The arm of a press is a rectangular steel tube, 100 mm wide and 75 mm high with a 5 mm wall, and it needs a closed front end that a toggle clamp bolts to. Heights are from the arm's underside. The clamp's flange is 57 mm wide and takes four M8 screws, 17.5 mm either side of centre at 16 and 70 mm; they reach 8 mm into the end. The clamp pulls upward with 2.5 kN, 56 mm in front of the face. Two M6 screws hold a sheet panel, 36.3 mm either side at 72 mm. A switch lead passes through at 43 mm, 17.5 mm to the right. Side sheets wrap the end's edges and are 100 mm apart. 1,000 a year.

The clamp's pull tries to roll it up the face: 2,500 N x 56 mm = 140 N m. The flange turns about its top edge, so the two lower screws take most of it, about 1 kN each. A 10 mm plate gives the M8 threads their full 8 mm of engagement without loose nuts inside the tube.

It is S235, as it is welded to the arm. The width of 96 mm leaves a 2 mm step on each side of the tube for the weld bead. The plate is 80 mm high and stands 6 mm above the arm, because the upper M8 and M6 holes lie level with the tube's top wall and need metal above them.

The outline and the 10 mm lead hole are laser-cut. The six threaded holes are smaller than the plate's thickness, so they are drilled and tapped. The threads are masked when the welded arm is powder coated.

The model, in CadQuery:

```python
"""Front plate, seen from the clamp's side: x to the right, y up from its lower edge, which is 1 mm above the arm's underside.

FACE_Z, FACE_TOP, PANEL_SCREW_Z and PIVOT_Z are heights from the bench, with the arm's underside at 414; BOLT_ZS count from the clamp's pivot at PIVOT_Z.
"""

import cadquery as cq

PLATE_T = 10
FACE_W = 96
FACE_Z = 415
FACE_TOP = 495
LEG_Y = 36.3
PANEL_SCREW_Z = 486
PIVOT_Z = 530
BOLT_Y = 17.5
BOLT_ZS = (-100, -46)
CLOSURE_LEAD = (BOLT_Y, sum(BOLT_ZS) / 2)
BOLTS = [(side * BOLT_Y, z) for side in (-1, 1) for z in BOLT_ZS]
FACE_HOLES = {8: [(y, PIVOT_Z + z - FACE_Z) for y, z in BOLTS], 6: [(side * LEG_Y, PANEL_SCREW_Z - FACE_Z) for side in (-1, 1)]}

plate = (
    cq.Workplane("XY")
    .box(FACE_W, FACE_TOP - FACE_Z, PLATE_T, centered=(True, False, False))
    .edges("|Z")
    .fillet(3)
)
for d, places in FACE_HOLES.items():
    plate = plate.faces(">Z").workplane(origin=(0, 0, 0)).pushPoints(places).hole(d)
plate = (
    plate.faces(">Z")
    .workplane(origin=(0, 0, 0))
    .moveTo(CLOSURE_LEAD[0], PIVOT_Z + CLOSURE_LEAD[1] - FACE_Z)
    .hole(PLATE_T)
)

result = plate
```
